A robot's climbing arm turns beside a frame of 25 mm square aluminium tubes with 1.5 mm walls. On each side this part joins two tubes and carries the arm's pivot.

With the pivot as origin, x forward and z up:
- a vertical upright has its axis at x = -28 and ends under the sloping rail;
- the sloping rail's axis passes through (43, 3) and rises rearward at 58 degrees;
- an M8 bolt clamps the part between a 20 mm cross rod inboard and a 22 mm steel collar outboard.

The arm can come within 4.8 mm of the tubes' outer faces. In a climb the pivot is pulled with 1.05 kN, forward and 40 degrees down. Use is indoors. Two are needed a year, one a side, joined to the tubes from outside only.

The pivot lies in the open corner between the tubes, so a flat plate over both can hold it without a pivot hole in either. The plate is laser-cut from 3 mm 5052 sheet. It has no bends, so one shape serves both sides.

Access is from outside only, so the plate is blind-riveted, with three 4.1 mm holes over each tube. The pull passes about 23 mm from the middle of the rivet group, so the worst rivet carries about 175 N directly and 125 N from the twist. A 4 mm steel rivet rated at 1,700 N takes that easily. Its 1.7 mm head and the sheet make 4.7 mm, just inside the arm's 4.8 mm.

In the 8.4 mm pivot hole the M8 bolt bears with 1,050 / (8 x 3) = 44 MPa. The outline follows the outer edges of the tubes, with 5 mm corner radii.

The model, in CadQuery:

```python
"""Pivot gusset. Ties upright and ramp rail together and carries the pivot, at the origin; x points forward, y up (the brief's z) and z through the sheet"""

import math
import cadquery as cq

SHEET = 3
TUBE = 25
RIVET_HOLE = 4.1
RAIL_Z1 = 128
RAMP_ANGLE, RAMP_X = 58, 80
UPRIGHT_X = -322
UPRIGHT_RIVETS, RAMP_RIVETS = (665, 705, 745), (645, 695, 745)
PIVOT_X = -294
PIVOT_Z = 679
SLEEVE_BORE = 8.4


def polar(r, degrees, at=(0, 0)):
    return at[0] + r * math.cos(math.radians(degrees)), at[1] + r * math.sin(math.radians(degrees))


def ramp_point(s, n):
    """x and z of the point s up the ramp and n above it."""
    return polar(n, 90 - RAMP_ANGLE, polar(s, 180 - RAMP_ANGLE, (RAMP_X, RAIL_Z1)))


UPRIGHT_TOP = RAIL_Z1 + (RAMP_X - UPRIGHT_X) * math.tan(math.radians(RAMP_ANGLE))


def from_pivot(x, z):
    return x - PIVOT_X, z - PIVOT_Z


GUSSET_RIVETS = [from_pivot(UPRIGHT_X, z) for z in UPRIGHT_RIVETS] + [from_pivot(*ramp_point(s, TUBE / 2)) for s in RAMP_RIVETS]

back = UPRIGHT_X - TUBE / 2
corners = [(back, UPRIGHT_RIVETS[0] - 12), (PIVOT_X + 15, UPRIGHT_RIVETS[0] - 12), ramp_point(RAMP_RIVETS[0] - 15, TUBE), ramp_point(RAMP_RIVETS[-1] + 20, TUBE), (back, UPRIGHT_TOP)]
gusset = (
    cq.Workplane("XY")
    .polyline([from_pivot(*c) for c in corners])
    .close()
    .extrude(SHEET)
    .edges("|Z")
    .fillet(5)
    .faces(">Z")
    .workplane(origin=(0, 0, 0))
    .pushPoints(GUSSET_RIVETS)
    .hole(RIVET_HOLE)
    .faces(">Z")
    .workplane(origin=(0, 0, 0))
    .hole(SLEEVE_BORE)
)

result = gusset
```
